Design the body of a 2 inch camlock socket, 50,000 a year, for water and liquid fertiliser outdoors at 6.8 bar. Heights are from the threaded end: a male G 2 end with at least 18 mm of thread enters there and seals on a 57.5 x 50 x 5 mm washer; a 66.68 x 50.8 x 6.35 mm gasket sits at 34.2 mm in a 68.3 x 7.1 mm recess; and a 63.1 mm adapter enters a 63.75 ± 0.13 mm bore from the far end, where a hose tries to rock it. Two arms, 10 mm wide, turn on 6 x 35 mm pins at 59 mm, 37.5 mm either side of the axis; their lobes swing 8.9 mm from the pin and reach into the bore, and the arms' backs, 8.7 mm from the pin, must stop at 110 degrees out. Each pin pulls with 2.4 kN, outward and toward the mouth in nearly equal parts. A 70 mm spanner tightens the body, and a 2.5 mm clip wire passes 7.3 mm outside each pin and 2 mm above it.

Fertiliser and price point to polypropylene, and the steady pull of the pins to 30% glass in it. It is injection moulded; then one chucking turns the thread, the recess and eight guide lands. The lands hold the bore's tolerance over 39 mm of depth, while the wall between them keeps its draft.

Each pair of ears is 34 mm wide, so a pin bears on 11.2 mm of each ear, at 18 MPa on average. Pockets core the ears, and a sill and a bridge tie them across the cam window. The bridge's sloping underside stops the arm. Ear roots are blended with 2.8 mm.

The thread ends at 17.5 mm, 1.5 mm past the washer's face, so a short male still squeezes it. Twenty blind cells core the shoulder outside a sealing land 59.8 mm across. The mouth is belled to thin the rim to 6 mm. Ten flats, 68.6 mm across, take the spanner and keep their corners inside the band above.

The part in CadQuery (millimetres):

```python
"""Body."""

import cadquery as cq
from math import cos, radians, sin, sqrt, tan

HEIGHT = 83
RIM_R, WALL_R = 39.5, 36.8
BAND_R, COLLAR_R = 37.9, 34.25
RIM_Z, BAND_TOP, BAND_Z, FLATS_Z = 75, 43.5, 29, 14
STEP, WALL_STEP = tan(radians(25)), tan(radians(45))  # slope of the steps between them, below and above the band
EDGE_R, BREAK_R, COVE_R = 1.2, 0.6, 2.9
FLATS, FLATS_AF = 10, 68.6  # within the tolerance of a 70 mm spanner size
RIB_ANGLE, RIB_X, RIB_DEPTH = 39, 26.8, 12  # a rib's inner face is radial, its outer face lies along the pins
DRAFT, CORE_DRAFT = 1, 0.5
SIDES = (0, 180)
EAR_ROOT, EAR_X, EAR_Y, EAR_R = 30, 48.7, 17, 2.5  # each pair is wide, to spread the cam's load round the wall
EAR_LOW, EAR_HIGH, EAR_TOP = 53.5, 66, 74.6  # the upright land between the 45 degree flanks, and the top
ROOT_R = 2.8  # a wide blend spreads each ear's load into wall, band and rim
PIN_X, PIN_Z = 37.5, 59
PIN_HOLE, HOLE_LEAD = 5.95, 0.3  # tight on the pin, which may be driven from either side
CLIP_X, CLIP_Z, CLIP_D, CLIP_SINK_D, CLIP_SINK = 44.8, 61, 3, 6, 1.5  # hole for a safety clip
MARK_X, EAR_MARKS, BAND_MARK = 38.3, (50, 70.5), 34  # ejector marks
EAR_MARK_D, BAND_MARK_D, MARK_DEPTH = 6, 5, 0.3
SLOT_X, SLOT_W, SLOT_R, SLOT_EDGE_R = 29, 10.4, 0.8, 0.7  # slot and cam window, at their inner end
SILL_Z, SILL_EDGE_Z, SILL_FOOT, SILL_X = 49.3, 46.5, 42, 37.6  # a sill ties each pair of ears below the window, and runs out into the band
BRIDGE_X, BRIDGE_Z = 42.5, 72.3  # a thin bridge ties them above it, and stops the open arm
POCKET_X, POCKET_Y, POCKET_W = 34, 11.1, 5  # pockets core out each ear from its flanks
POCKETS = ((44.2, 54.2), (64.5, 73.2))  # below and above the pin
BORE_D, RECESS_D, RECESS_H = 63.75, 68.3, 7.1  # A-A-59326 socket, 2 inch
SEAT_Z, THROAT_D, SHOULDER_Z = 34.2, 50, 21
CORE_D, BORE_DRAFT = 63.6, 0.75  # the socket's core at the seat; the wall is to size at the adapter's nose, and opens from there
LANDS, LAND_W, LAND_STOCK = 4, 2.5, 0.1
CELL_L, CELL_W, CELL_R, CELL_SLANT = 8.9, 1.9, 0.4, 30
CELL_FLOORS = (19, 25.5)  # deep behind each corner of the flats, shallow behind each flat
BELL_D, BELL_Z, BELL_L, LEAD_IN = 67, 76, 5, 0.8  # the belled mouth thins the rim
THREAD_D = 59.61
THREAD_L, THREAD_SINK = 17.5, 0.7  # the thread ends 1.5 pitches short of the shoulder
PORT_D = 57.2  # the round core's root; with its draft it stays within the G 2 minor diameter, 56.66 to 57.30
HEEL_X = 8.7
ARM_OPEN = 110


def turned(points):
    """A profile of (radius, z) points, turned about the body's axis."""
    return cq.Workplane("XZ").polyline(points).close().revolve(360, (0, 0, 0), (0, 1, 0))


def make_slot():
    """The room that a side slide leaves between the ears, through the wall and inside each ear."""
    heel_x = PIN_X + HEEL_X * cos(radians(ARM_OPEN))
    heel_z = PIN_Z + HEEL_X * sin(radians(ARM_OPEN))
    stop = [(x, heel_z + (x - heel_x) * tan(radians(ARM_OPEN - 90))) for x in (BRIDGE_X, SLOT_X)]
    far = 2 * EAR_X
    points = [(SLOT_X, SILL_Z + 0.2), (WALL_R, SILL_Z), (SILL_X, SILL_EDGE_Z), (SILL_X, SILL_FOOT),
              (BAND_R + 1, SILL_FOOT - 3), (far, SILL_FOOT - 7), (far, RIM_Z + 2), (WALL_R, RIM_Z - 0.5),
              (WALL_R, BRIDGE_Z + 0.2), (BRIDGE_X, BRIDGE_Z), *stop]
    outline = (
        cq.Sketch()
        .polygon([*points, points[0]])
        .vertices(cq.selectors.BoxSelector((WALL_R - 0.1, 0, -1), (EAR_X, HEIGHT, 1)))
        .fillet(SLOT_R)
        .reset()
    )
    near, wide = SLOT_W / 2, SLOT_W / 2 + (far - SLOT_X) * tan(radians(CORE_DRAFT))
    sides = (
        cq.Workplane("XY")
        .polyline([(SLOT_X, -near), (far, -wide), (far, wide), (SLOT_X, near)])
        .close()
        .extrude(HEIGHT)
    )
    slot = (
        cq.Workplane("XZ", origin=(0, SLOT_W, 0))
        .placeSketch(outline)
        .extrude(2 * SLOT_W)
        .intersect(sides)
        .edges()
        .filter(lambda e: SLOT_X + 1 < e.Center().x < EAR_X and abs(e.Center().y) > SLOT_R)
        .fillet(SLOT_EDGE_R)
    )
    depth = far - POCKET_X
    growth = 2 * depth * tan(radians(CORE_DRAFT))
    for low, high in POCKETS:
        for y in (-POCKET_Y, POCKET_Y):
            pocket = (
                cq.Workplane("YZ", origin=(POCKET_X, y, (low + high) / 2))
                .slot2D(high - low, POCKET_W, 90)
                .workplane(offset=depth)
                .slot2D(high - low + growth, POCKET_W + growth, 90)
                .loft(ruled=True)
            )
            slot = slot.union(pocket)
    return slot


def make_ear():
    outline = (
        cq.Workplane("XY")
        .polyline([(EAR_ROOT, BAND_TOP), (EAR_X - (EAR_LOW - BAND_TOP), BAND_TOP), (EAR_X, EAR_LOW),
                   (EAR_X, EAR_HIGH), (EAR_X - (EAR_TOP - EAR_HIGH), EAR_TOP), (EAR_ROOT, EAR_TOP)])
        .close()
        .val()
    )
    outline = outline.fillet2D(EAR_R, [v for v in outline.Vertices() if v.Center().x > WALL_R])
    root = outline.offset2D(EAR_Y * tan(radians(DRAFT)), "intersection")[0].translate(cq.Vector(0, 0, -EAR_Y))
    front = cq.Plane.named("XZ", (0, -EAR_Y, 0))
    ear = cq.Solid.makeLoft([outline, root], True).moved(front.location)
    return (
        cq.Workplane(obj=ear)
        .faces("<Y")
        .edges()
        .filter(lambda e: e.Center().x > EAR_ROOT + 0.1)
        .fillet(BREAK_R)
    )


def make_ribs():
    radial = cq.Vector(sin(radians(RIB_ANGLE)), cos(radians(RIB_ANGLE)), 0)
    apex = radial * (RIB_X / radial.x)
    outer = apex + cq.Vector(sin(radians(DRAFT)), -cos(radians(DRAFT)), 0) * RIB_DEPTH
    low, high = BAND_TOP - 1, RIM_Z + 1
    # the crests run from the band out to the rim
    crests = cq.Solid.makeCone(BAND_R - 0.1, RIM_R, high - low, cq.Vector(0, 0, low))
    return (
        cq.Workplane("XY", origin=(0, 0, low))
        .polyline([(p.x, p.y) for p in (apex, outer, radial * (WALL_R - 1))])
        .close()
        .extrude(high - low)
        .mirror("YZ", union=True)
        .mirror("XZ", union=True)
        .intersect(cq.Workplane(obj=crests))
    )


def make_outside():
    """The body before its bores and cam windows."""
    # A quarter of collar, band, wall and rim, with its ear
    points = [(0, 0), (COLLAR_R, 0), (COLLAR_R, BAND_Z - STEP * (BAND_R - COLLAR_R)), (BAND_R, BAND_Z),
              (BAND_R, BAND_TOP), (WALL_R, BAND_TOP + WALL_STEP * (BAND_R - WALL_R)),
              (WALL_R, RIM_Z - WALL_STEP * (RIM_R - WALL_R)), (RIM_R, RIM_Z), (RIM_R, HEIGHT), (0, HEIGHT)]
    profile = (
        cq.Sketch()
        .polygon([*points, points[0]])
        .vertices(cq.selectors.BoxSelector((WALL_R - 0.1, 0, -1), (WALL_R + 0.1, HEIGHT, 1)))
        .fillet(COVE_R)
        .reset()
    )
    corners = {(COLLAR_R, 0): EDGE_R, (BAND_R, BAND_Z): EDGE_R, (BAND_R, BAND_TOP): BREAK_R,
               (RIM_R, RIM_Z): BREAK_R, (RIM_R, HEIGHT): EDGE_R}  # corner: radius
    for (x, z), radius in corners.items():
        profile = profile.vertices(cq.selectors.NearestToPointSelector((x, z, 0))).fillet(radius).reset()
    quarter = cq.Workplane("XZ").placeSketch(profile).revolve(90, (0, 0, 0), (0, -1, 0))
    ear = make_ear()

    def at_root(edge):
        """Whether an edge lies where the ear meets the quarter."""
        middle = edge.positionAt(0.5)
        point = cq.Vertex.makeVertex(middle.x, middle.y, middle.z)
        return middle.y < -0.1 and all(point.distance(part.val()) < 0.001 for part in (quarter, ear))

    body = (
        quarter.union(ear)
        .edges()
        .filter(at_root)
        .fillet(ROOT_R)
        .mirror("XZ", union=True)
        .mirror("YZ", union=True)
    )
    # Ribs
    body = body.union(make_ribs())
    # Wrench flats, chamfered from below
    flats = (
        cq.Workplane("XY", origin=(0, 0, FLATS_Z))
        .polygon(FLATS, FLATS_AF / cos(radians(180 / FLATS)))
        .extrude(BAND_Z - FLATS_Z + 1)
    )
    body = body.union(flats).cut(
        turned([(COLLAR_R, FLATS_Z), (RIM_R, FLATS_Z), (RIM_R, FLATS_Z + STEP * (RIM_R - COLLAR_R))])
    )
    # Pin holes and clip holes, each with a lead-in, cored from front and back
    pins = [(-PIN_X, PIN_Z), (PIN_X, PIN_Z)]
    clips = [(-CLIP_X, CLIP_Z), (CLIP_X, CLIP_Z)]
    for way in (-1, 1):
        face = cq.Workplane(cq.Plane((0, way * EAR_Y, 0), (-way, 0, 0), (0, way, 0)))
        body = body.copyWorkplane(face).pushPoints(pins).cskHole(PIN_HOLE, PIN_HOLE + 2 * HOLE_LEAD, 60, EAR_Y - 1)
        # the lead-in also runs out through the blend at the ear's root
        body = body.copyWorkplane(face).pushPoints(pins).circle(PIN_HOLE / 2 + HOLE_LEAD).cutBlind(ROOT_R)
        body = body.copyWorkplane(face).pushPoints(clips).hole(CLIP_SINK_D, CLIP_SINK)
        body = (
            body.copyWorkplane(face.workplane(offset=-CLIP_SINK))
            .pushPoints(clips)
            .cskHole(CLIP_D, CLIP_D + 2 * HOLE_LEAD, 90, EAR_Y - CLIP_SINK - 1)
        )
    # Ejector marks
    body = (
        body.copyWorkplane(cq.Workplane("XZ", origin=(0, -EAR_Y, 0)))
        .pushPoints([(x, z) for x in (-MARK_X, MARK_X) for z in EAR_MARKS])
        .hole(EAR_MARK_D, MARK_DEPTH)
    )
    return (
        body.copyWorkplane(cq.Workplane("XZ", origin=(0, -BAND_R, 0)))
        .pushPoints([(0, BAND_MARK)])
        .hole(BAND_MARK_D, MARK_DEPTH)
    )


def port_radius(z):
    return PORT_D / 2 - z * tan(radians(CORE_DRAFT))


def make_cell(seat, floor):
    """A cell on the x axis, with slanted ends, from the seat down to its floor."""
    slant = radians(CELL_SLANT)
    side = cq.Vector(-sin(slant), cos(slant), 0)
    apex = seat - CELL_L / 2 / tan(slant) + CELL_R / sin(slant)

    def corner_centre(distance):
        reach = sqrt(distance**2 - (apex * sin(slant)) ** 2) - apex * cos(slant)
        return cq.Vector(apex + reach * cos(slant), reach * sin(slant), 0)

    outer, inner = corner_centre(seat - CELL_R), corner_centre(seat - CELL_W + CELL_R)
    out, back = outer.normalized(), inner.normalized() * -1

    def outline(radius, z):
        """The cell's section at a height, by the radius of its corners there."""
        points = [outer + way.normalized() * radius for way in (out, out + side, side)]
        points += [inner + way.normalized() * radius for way in (side, side + back, back)]
        left = [(p.x, p.y) for p in points]
        right = [(p.x, -p.y) for p in points]
        return (
            cq.Workplane("XY", origin=(0, 0, z))
            .moveTo(*right[0])
            .threePointArc((outer.Length + radius, 0), left[0])
            .threePointArc(left[1], left[2])
            .lineTo(*left[3])
            .threePointArc(left[4], left[5])
            .threePointArc((inner.Length - radius, 0), right[5])
            .threePointArc(right[4], right[3])
            .lineTo(*right[2])
            .threePointArc(right[1], right[0])
            .close()
            .val()
        )

    floor_r = CELL_R - (SEAT_Z - floor) * tan(radians(CORE_DRAFT))
    return cq.Solid.makeLoft([outline(CELL_R, SEAT_Z), outline(floor_r, floor)], True)


def make_socket():
    """The room that the socket's core leaves, from the cells round the gasket's seat out to the mouth."""
    seat, waist = (CORE_D / 2 + (z - SEAT_Z) * tan(radians(BORE_DRAFT)) for z in (SEAT_Z, BELL_Z - BELL_L))
    mouth = BELL_D / 2 + (HEIGHT - BELL_Z) * tan(radians(CORE_DRAFT))
    socket = turned([(0, SEAT_Z), (seat, SEAT_Z), (waist, BELL_Z - BELL_L), (BELL_D / 2, BELL_Z), (mouth, HEIGHT), (0, HEIGHT)])
    for floor, first in zip(CELL_FLOORS, (0, 180 / FLATS)):
        cell = make_cell(seat, floor)
        cells = [cell.rotate(cq.Vector(0, 0, 0), cq.Vector(0, 0, 1), first + n * 360 / FLATS) for n in range(FLATS)]
        socket = socket.union(cq.Workplane(obj=cq.Compound.makeCompound(cells)))
    # Guide lands, each from the mouth down to the floor of a deep cell
    land_h, land_t = HEIGHT - CELL_FLOORS[0], BELL_D - BORE_D
    growth = 2 * land_h * tan(radians(CORE_DRAFT))
    land = (
        cq.Workplane("XY", origin=(BORE_D / 2 - LAND_STOCK + land_t / 2, 0, HEIGHT))
        .rect(land_t, LAND_W)
        .workplane(offset=-land_h)
        .rect(land_t + growth, LAND_W + growth)
        .loft(ruled=True)
    )
    for n in range(1, LANDS + 1):
        for way in (-1, 1):
            socket = socket.cut(land.rotate((0, 0, 0), (0, 0, 1), way * n * 360 / FLATS))
    # One chamfer leads in over mouth and lands
    return socket.union(turned([(0, HEIGHT - mouth - LEAD_IN), (mouth + LEAD_IN, HEIGHT), (0, HEIGHT)]))


thread, throat = THREAD_D / 2, THROAT_D / 2
bores = turned([
    (0, 0), (thread + THREAD_SINK, 0), (thread, THREAD_SINK), (thread, THREAD_L),
    *[(port_radius(z), z) for z in (THREAD_L, SHOULDER_Z)], (throat, SHOULDER_Z), (throat, SEAT_Z),
    (RECESS_D / 2, SEAT_Z), (RECESS_D / 2, SEAT_Z + RECESS_H), (BORE_D / 2, SEAT_Z + RECESS_H),
    (BORE_D / 2, HEIGHT), (0, HEIGHT),
])
body = make_outside().cut(make_socket()).cut(bores)
slot = make_slot()
for side in SIDES:
    body = body.cut(slot.rotate((0, 0, 0), (0, 0, 1), side))

result = body
```
